The shaft joins a driven gear to a propeller on a toy quadcopter. Heights in mm from the gear's lower face, upward.

- Gear: bore 2.05, from 0 to 3.8, with a 0.3 x 45° chamfer at its lower mouth, fitted from above.
- Plain bronze bushes, bore 2.0: from 4.0 to 6.0 and from 18.0 to 20.0.
- Propeller adapter: bore 1.6, from 20.2 to a closed end at 27.0, with a 0.3 x 45° chamfer at its mouth. The shaft's end must set its height.
- 5.5 mN m at up to 6,100 rpm, with 0.45 N of upward pull. Neither gear nor adapter may slip or creep.
- The pod's floor is 3.1 below the gear.
- Crashes knock the propeller sideways.
- 400,000 a year.

At 400,000 a year a shaft with a head is best formed from wire. 420 stainless can then be hardened and ground, for wear in the bushes and against bending in a crash. The drive itself asks little: 5.5 mN m is about 6 MPa in the thinnest part.

The diameters fall toward the top, so every piece slides on from above. A 3.2 mm head, 0.7 mm high, stops the gear from being pulled off downward. Above it a knurled seat of 2.13 mm grips the gear with 0.08 mm of press. The journal is 1.97 mm, which gives 0.03 mm of play in the bushes and slips freely through the gear's bore.

The top seat, also knurled, is 1.68 mm, again 0.08 mm tight. It ends at 27 mm, where the adapter bottoms, and so fixes the rotor's end play.

CAD program (CadQuery, mm):

```python
"""Rotor shaft. z = 0 lies 9 mm above the gear's lower face, and +z is up."""

import cadquery as cq

LEAD_IN = 0.3
GEAR_Z = -9
BUSH_BORE = 2
TUBE_TOP = 11
KNURL_PRESS = 0.08
JOURNAL_D = BUSH_BORE - 0.03
GEAR_BORE, GEAR_SEAT_LENGTH, SHAFT_HEAD_D, SHAFT_HEAD_H = 2.05, 3.4, 3.2, 0.7
ADAPTER_BORE = 1.6
SHAFT_TOP = 18


def shaft_profile(journal_d=JOURNAL_D):
    """Head, knurled seat of the gear, journal, knurled seat of the adapter."""
    gear_r, top_r, head_r = (GEAR_BORE + KNURL_PRESS) / 2, (ADAPTER_BORE + KNURL_PRESS) / 2, SHAFT_HEAD_D / 2
    low, seat_end = GEAR_Z - SHAFT_HEAD_H, GEAR_Z + GEAR_SEAT_LENGTH
    return [(0, low), (head_r - 0.2, low), (head_r, low + 0.2), (head_r, GEAR_Z), (gear_r + 0.2, GEAR_Z), (gear_r, GEAR_Z + 0.2), (gear_r, seat_end),
            (journal_d / 2, seat_end + 0.2), (journal_d / 2, TUBE_TOP), (top_r, TUBE_TOP + 0.35), (top_r, SHAFT_TOP - LEAD_IN), (top_r - LEAD_IN, SHAFT_TOP), (0, SHAFT_TOP)]


result = cq.Workplane("XZ").polyline(shaft_profile()).close().revolve(360, (0, 0), (0, 1))
```
